- A clear pane for the lid of a gel tank, through which users watch the dye move. It must stay put for good.
- Datum: centre of the opening, at the lid's top face.
- Opening in the 4 mm acrylic lid: 203 mm wide, with straight long sides. The ends curve inwards to 276 mm apart at the middle, radius 285 mm; corner radius 7 mm.
- Comb tops lie 5 mm below the datum, or 4 mm with a blade set to its highest, and should not be touched.
- Round lead fittings, 19 mm across, stand on the lid at 178 mm along and 93 mm to the rear.
- Load: a hand pressing the lid home, 50 N in the middle.
- Condensation, salt spray, water below 60 °C and mild detergent.
- Make 2,000 a year.

Acrylic matches the lid, so both expand alike. I cut the pane from 4 mm clear sheet by laser, then rout a step all round its underside.

The step leaves a rim 2.5 mm thick that laps 5 mm over the lid's top. That is the bond area for a light-curing adhesive; solvent cement can craze laser-cut edges. The remaining 1.5 mm drops into the opening with 0.3 mm of play and locates the pane without a jig.

The outline follows the opening: 213 mm wide, 286 mm long at the waist, with 12 mm corners. It stays clear of the lead fittings.

The underside lies 3.5 mm above the combs and 2.5 mm above the highest blade. As a plate resting on its edges, the pane sags by about 0.15 × 50 × 203² / (3,000 × 4³) = 1.6 mm under the hand. That leaves 0.9 mm for the sag of the lid itself. The bonded rim should reduce the sag; this is to be tested.

I can't count on that, so the step is only 1.5 mm deep. With a step 2.5 mm deep, the underside would lie just 1.5 mm above the highest blade, and the pressed pane would hang too low, by 0.1 mm even if the lid stays flat. The test must also show that the lid itself sags by less than 0.9 mm.

The model, in build123d:

```python
"""Window. Its rim laps over the lid's top at z = 0; the rest drops into the opening."""

from build123d import *

TANK_L = 340
WINDOW_WAIST, WINDOW_W, WINDOW_ARC_R, WINDOW_R, WINDOW_T = 286, 213, 280, 12, 4
LAP = 5
LAP_T = 2.5  # holds the pane clear of the highest blade when a hand presses it
WINDOW_PLAY = 0.3


def window_outline(grow=0):
    with BuildSketch() as outline:
        Rectangle(TANK_L, WINDOW_W + 2 * grow)
        with PolarLocations(WINDOW_WAIST / 2 + WINDOW_ARC_R, 2):
            Circle(WINDOW_ARC_R - grow, mode=Mode.SUBTRACT)
        fillet(outline.vertices(), WINDOW_R + grow)
    return outline.sketch


with BuildPart() as window:
    extrude(window_outline(), LAP_T)
    extrude(window_outline(-LAP - WINDOW_PLAY), WINDOW_T - LAP_T, dir=(0, 0, -1))

result = window.part
```
